Users change a vacuum pump's exhaust filters through a round opening in the tank's cover. This part closes the opening. One person should take it off with a single hexagon key. Datum: the opening's middle and the machined seat round it.

- Opening 210 mm across.
- The seat lies in a round recess, 289 mm across and 9 mm deep.
- Four M6 threads, 15 mm deep, at ±94 mm both ways.
- The filters end 11 mm behind the seat.
- 0.7 bar gauge inside; oily air at up to 120 °C. It must stay tight after many openings.
- Nothing may stick out of the cover's front by more than 3 mm.
- 400 a year, with no permanent moulds.

Gas at 0.7 bar pushes on the lid with about 3 kN, or 0.8 kN on each M6 screw. A plain disc 10 mm thick, held at the screws' radius of 133 mm, bends to roughly 1.25 x 0.07 x 133² / 10² = 15.5 N/mm² in the middle, so it needs no ribs. In aluminium it weighs 1.7 kg, which is easy to hold with one hand.

I cast it in sand from A356, 286 mm across, which leaves 1.5 mm all round in the recess. The sealing side is machined flat. Apart from the counterbores and two threads, the front stays as cast under its paint.

A flat gasket would tear or stick when opened. An O-ring of 232 x 4 mm lies between opening and screws, in a groove 5.4 mm wide and 3 mm deep that squeezes it by a quarter and ends metal to metal. Counterbores leave 3.5 mm under the heads and sink them below the front, which stands 1 mm proud of the cover. The rim and counterbores are chamfered for the user's hands.

A plain lid couldn't be taken off with the key alone: with the screws out, only 1 mm of its rounded edge stands out of the recess, the gap round it is 1.5 mm, and the O-ring may stick. So two M6 threads go right through, 133 mm to the left and right of its middle and thus outside the O-ring. Two of the lid's own screws, M6 x 16, reach 6 mm through them and press it off the seat. Turned back by 6 mm, their heads stand 12 mm out of the front and serve as handles. The other hand must hold the lid meanwhile: pressed out by 6 mm, it has only 3 mm of its rim left in the recess, but its weight acts 5 mm from its sealing side, so it would tip out.

The model, in build123d:

```python
"""Service lid. It comes off to change the mist filters."""

from math import radians, tan
from build123d import *

DRILL_POINT, RUN_OUT = 140, 3  # a blind thread is drilled so many pitches deeper
EDGE_BREAK = 0.5
CLEAR = {3: 3.4, 4: 4.5, 5: 5.5, 6: 6.6, 8: 9, 10: 11, 12: 14.5}
RING_SQUEEZE = 0.25
ALLOY_STOCK = 3
LID_D = 286
LID_T = 10
LID_RING = (232, 4)
LID_SCREWS, LID_GRIP = [(x, z) for x in (-94, 94) for z in (-94, 94)], 3.5
LID_JACKS = [(-133, 0), (133, 0)]  # outside the O-ring, over the seat
Z = Vector(0, 0, 1)
UP = (Align.CENTER, Align.CENTER, Align.MIN)
CUT = Mode.SUBTRACT


def facing(point, way, x_dir=None):
    """The place at a point whose z points along way."""
    return Plane(origin=point, x_dir=x_dir, z_dir=way).location


class Holes:
    """Like holes: their mouths, the way in, diameter and full depth. They are "drilled", "reamed", "bored" or "flat" at the bottom; a thread has a pitch."""
    def __init__(self, points, way, d, depth, kind="drilled", pitch=0):
        self.points, self.way, self.d, self.depth, self.kind, self.pitch = points, way, d, depth, kind, pitch

    @property
    def mouths(self):
        return self.points, self.way, self.d

    @property
    def is_fit(self):
        return self.kind in ("reamed", "bored")

    @property
    def drill_d(self):
        return round(self.d - (0.3 if self.is_fit else self.pitch), 1)

    @property
    def drill_depth(self):
        return self.depth + (1.5 if self.is_fit else RUN_OUT * self.pitch)

    @property
    def tip_depth(self):
        return self.drill_depth + (0 if self.kind == "flat" else self.drill_d / 2 / tan(radians(DRILL_POINT / 2)))


def drill(*sets):
    """Cuts holes as the tools leave them, with the drill's run-out and point."""
    rooms = []
    for like in sets:
        with BuildPart(mode=Mode.PRIVATE) as hole:
            Cylinder(like.d / 2, like.depth, align=UP)
            if like.tip_depth > like.depth:
                turned((0, 0), (like.drill_d / 2, 0), (like.drill_d / 2, like.drill_depth), (0, like.tip_depth))
        rooms += [facing(p, like.way) * hole.part for p in like.points]
    add(rooms, mode=CUT)


def rims(shape, axis, at, outermost=False):
    """The outlines of the flat faces that cross an axis at one place."""
    outlines = [face.outer_wire() for face in shape.faces().filter_by(axis).filter_by_position(axis, at - 0.001, at + 0.001)]
    return [max(outlines, key=lambda outline: outline.length)] if outermost else outlines


def break_rims(part, levels):
    """Chamfers the outlines of machined faces, each given by its axis and its place on it."""
    chamfer(list(dict.fromkeys(edge for level in levels for rim in rims(part, *level) for edge in rim.edges())), EDGE_BREAK)


def break_mouths(points, way, d):
    """Chamfers the mouths of round pockets; way leads in."""
    with Locations(*[facing(Vector(p) - way * EDGE_BREAK, way) for p in points]):
        Cone(d / 2 + 2 * EDGE_BREAK, d / 2 - EDGE_BREAK, 3 * EDGE_BREAK, align=UP, mode=CUT)


def figure(*corners):
    """A polygon; a third number at a corner is its radius."""
    with BuildSketch() as outline:
        Polygon(*[c[:2] for c in corners], align=None)
        for u, v, r in [c for c in corners if len(c) == 3]:
            fillet(outline.vertices().sort_by_distance((u, v, 0))[0], r)
    return outline.sketch


def turned(*corners, at=(0, 0, 0), mode=Mode.ADD):
    """Revolves (radius, z) corners about an upright axis."""
    revolve(Pos(at) * (Plane.XZ * figure(*corners)), Axis(at, Z), mode=mode)


def ring_groove(ring, point, way):
    """The groove of an O-ring in a face."""
    bore = ring[0]
    with BuildSketch(Plane(origin=point, z_dir=way)) as groove:
        Circle(bore / 2 + groove_width(ring))
        Circle(bore / 2, mode=CUT)
    extrude(groove.sketch, groove_depth(ring), dir=way, mode=CUT)


def groove_width(ring):
    return 1.35 * ring[1]


def groove_depth(ring):
    return ring[1] * (1 - RING_SQUEEZE)


def lid_casting():
    with BuildPart() as part:
        turned((0, -ALLOY_STOCK), (LID_D / 2 + 0.1, -ALLOY_STOCK), (LID_D / 2 - 0.3, LID_T, 3), (0, LID_T))
    return part.part


LID_HOLES = [Holes([(x, y, 0) for x, y in LID_SCREWS], Z, CLEAR[6], LID_GRIP + 2),
             Holes([(x, y, LID_T) for x, y in LID_SCREWS], -Z, 11.5, LID_T - LID_GRIP, "flat"),
             # M6 right through: two of the lid's own screws press it off its seat
             Holes([(x, y, LID_T) for x, y in LID_JACKS], -Z, 6, LID_T + 1, pitch=1)]
LID_RIM = (Axis.Z, 0, True)

with BuildPart() as part:
    add(lid_casting())
    split(bisect_by=Plane.XY)
    ring_groove(LID_RING, (0, 0, 0), Z)
    drill(*LID_HOLES)
    break_rims(part, [LID_RIM])
    break_mouths(*LID_HOLES[1].mouths)

result = part.part
```
